- Closes the top of a drone's hub and, with a plate 50 mm below, clamps three arm roots.
- Datum: aircraft centre, y toward the hub's nose.
- A cover surrounds it. Half its outline: (157, 208), (157, 245), (219, 350), (208, 414), (137, 413), (34, 486.5); skin 2.1 mm.
- Arm axes meet at (0, 343.8), heading 90°, 10° and 170°. M5 screws 7.5 mm either side of each axis, 86.2 and 124.2 mm out on the first, 160.6 and 198.6 on the others.
- M5 frame bolts: (±146, 222), (±146, 300), (±100, 223.5).
- A 120 × 90 circuit board below, centred at (0, 316), must lift out upwards.
- A 164 × 100 tray above, centred at (0, 312), stands on M3 dampers at ±74, ±42 from its centre; cables drop past its ends.
- A screw at (0, 388) below needs a driver.
- Each root pulls or pushes up to 2.9 kN in the plate's plane.
- 400 a year, under cover outdoors.

Nearly all the load lies in the plane of the plate, so flat sheet is enough: 2.5 mm 5052-H32, laser-cut without a bend. Four screws share a root's 2.9 kN. That is 725 N each, or 58 MPa of bearing on a 5 mm screw.

The edge follows the cover's outline 4 mm inside it, which leaves about 2 mm to the skin.

The hatch is 128 × 98 mm, so the board passes with 4 mm all round. A 216 × 54 mm slot crosses it and reaches 26 mm past each end of the tray, where the cables go down. The four damper points stay on solid metal at the corners between hatch and slot. They take pressed-in nuts, whose holes are drilled after cutting, to 4.25 mm, +0.08 and no less: an M3 nut's shank measures up to 4.22 mm, for which a 4.2 mm hole would be up to 0.02 mm too tight.

An 8 mm hole at (0, 388) lets the driver reach the screw below. The plate is anodised.

The part in build123d (millimetres):

```python
"""Upper hub plate."""

from math import cos, radians, sin, tan
from build123d import *

def sind(a): return sin(radians(a))


def cosd(a): return cos(radians(a))


def tand(a): return tan(radians(a))


BOTH = (1, -1)
CUT = Mode.SUBTRACT
CLEAR = {3: 3.4, 4: 4.5, 5: 5.5, 8: 8.2}
ROTOR_R = 990
SWEEP = 10
HUB_Y = ROTOR_R * (sind(30) - cosd(30) * tand(SWEEP))  # where the three arms of a hub meet
MIDDLE_REACH, SIDE_REACH = ROTOR_R - HUB_Y, ROTOR_R * cosd(30) / cosd(SWEEP)
MIDDLE_TUBE = 430
FRONT_TUBE = 580
RAIL_W = 25
BAY_Y = 211
CROSS_Y = BAY_Y + RAIL_W / 2
PLATE_T = 2.5
LEG_X, LEG_Y, SOCKET_PITCH = 146, 200, 22
RAIL_BOLTS, CROSS_BOLT_X = (LEG_Y - SOCKET_PITCH, LEG_Y + SOCKET_PITCH, 300), 100
BOARD_Y = 316
BOARD_W = 120
BOARD_L = 90
TRAY_Y = 312
DAMPERS = (74, 42)
HATCH, HATCH_WINGS, DRIVER_WAY = (BOARD_W + 8, BOARD_L + 8), (216, 54), 8  # the board lifts out through the hatch; leads drop through its wings
MANIFOLD_Y = 388
CLINCH = {3: (4.25, 6.3, 1.5), 4: (5.4, 7.9, 2)}  # self-clinching nuts: hole, body, height
CANOPY = [(157, 208), (157, 245), (219, 350), (208, 414), (137, 413), (34, 486.5)]
CANOPY_R = 7
PLATE_INSET = 4
ROOT_SCREWS, ROOT_SCREW_Y = (58, 96), 7.5
TUBE_FROM = 18
TUBE_END = -16


def corners(x, y):
    return [(sx * x, sy * y) for sx in BOTH for sy in BOTH]


def hub_outline(inset, radius):
    with BuildSketch(mode=Mode.PRIVATE) as outline:
        Polygon(*CANOPY, *[(-x, y) for x, y in reversed(CANOPY)], align=None)
        if inset:
            offset(amount=-inset, kind=Kind.INTERSECTION)
        fillet(outline.vertices(), radius)
    return outline.sketch


def hinge_at(reach, tube):
    return reach + TUBE_END - tube - TUBE_FROM


HUB_ARMS = [(90, hinge_at(MIDDLE_REACH, MIDDLE_TUBE)), (SWEEP, hinge_at(SIDE_REACH, FRONT_TUBE)), (180 - SWEEP, hinge_at(SIDE_REACH, FRONT_TUBE))]
HUB_ROOTS = [Pos(0, HUB_Y) * Rot(0, 0, way) * Pos(at, 0) for way, at in HUB_ARMS]
HUB_ROOT_HOLES = [tuple((root * Pos(-x, s * ROOT_SCREW_Y)).position)[:2] for root in HUB_ROOTS for x in ROOT_SCREWS for s in BOTH]
HUB_BOLT_HOLES = [(s * x, y) for s in BOTH for x, y in ((LEG_X, RAIL_BOLTS[1]), (LEG_X, RAIL_BOLTS[2]), (CROSS_BOLT_X, CROSS_Y))]


def hub_plate_sketch():
    with BuildSketch(mode=Mode.PRIVATE) as plate:
        add(hub_outline(PLATE_INSET, CANOPY_R + 1))
        with Locations(*HUB_ROOT_HOLES, *HUB_BOLT_HOLES):
            Circle(CLEAR[5] / 2, mode=CUT)
    return plate.sketch


def upper_plate_sketch():
    with BuildSketch(mode=Mode.PRIVATE) as plate:
        add(hub_plate_sketch())
        with Locations((0, BOARD_Y)):
            RectangleRounded(*HATCH, 8, mode=CUT)
        with Locations((0, TRAY_Y)):
            RectangleRounded(*HATCH_WINGS, 8, mode=CUT)
        with Locations((0, MANIFOLD_Y)):
            Circle(DRIVER_WAY / 2, mode=CUT)
    return plate.sketch


with BuildPart() as plate:
    extrude(upper_plate_sketch(), PLATE_T)
    with Locations(*[(x, TRAY_Y + y) for x, y in corners(*DAMPERS)]):
        Hole(CLINCH[3][0] / 2)

result = plate.part
```
